- Job: spread the load of the screws that hold a robot's waist reducer to its cast aluminium base.
- Datum: the waist axis and the underside of the base's deck, which is 18 mm thick.
- Twelve M8 × 35 cap screws on a 90 mm circle, heads 13 mm across, pass up through the deck into steel threads. Each is tightened to about 17 kN and needs at least 10 mm of thread.
- The milled face under the deck is 108 mm across. Keep the middle 60 mm free for cables.
- The joint carries 440 N m peak, reversing.
- Indoors, dry, inside the base.
- 1,000 a year.

A bare M8 head bears on about π/4 × (13² − 9²) = 69 mm², so 17 kN would press the cast aluminium with some 245 MPa. One steel ring under all twelve heads cures that. It is 106 mm outside, 74 inside and 5 thick. Less its holes and broken edges, it puts about 290 mm² under each screw, or 59 MPa.

The width follows the heads: they reach from 38.5 to 51.5 mm radius, and the ring's flat runs from 37.5 to 52.5. At 5 mm thick it leaves 35 − 18 − 5 = 12 mm of screw in the thread.

I turn it from C45 tube, which wastes little from the middle, drill twelve 9 mm holes and blacken it. That is enough protection in a dry base and adds no soft layer under the heads. The turned edges are broken by 0.5 mm.

The part in FreeCAD (millimetres):

```python
"""Waist bolt ring. z = 0 is its face against the deck, and z points down, toward the screws' heads."""

import FreeCAD as App
import Part
from FreeCAD import Vector
from math import cos, radians, sin

LEAD = 0.5
CLEAR = {3: 3.4, 4: 4.5, 5: 5.5, 6: 6.6, 8: 9}

# Waist gear
out_circle = 90
out_screw = 8
out_count = 12

# Waist ring
outer = 106
inner = 74
thick = 5


def polar(r, angle):
    return r * cos(radians(angle)), r * sin(radians(angle))


def bolt_circle(d, count, start=0.0):
    return [polar(d / 2, start + 360 * k / count) for k in range(count)]


ring = Part.makeCylinder(outer / 2, thick).cut(Part.makeCylinder(inner / 2, thick + 2, Vector(0, 0, -1)))
rims = [e for e in ring.Edges if isinstance(e.Curve, Part.Circle)]
ring = ring.makeChamfer(LEAD, rims)

bolts = [Part.makeCylinder(CLEAR[out_screw] / 2, thick + 2, Vector(x, y, -1)) for x, y in bolt_circle(out_circle, out_count)]

result = ring.cut(bolts)
Part.show(result)
```
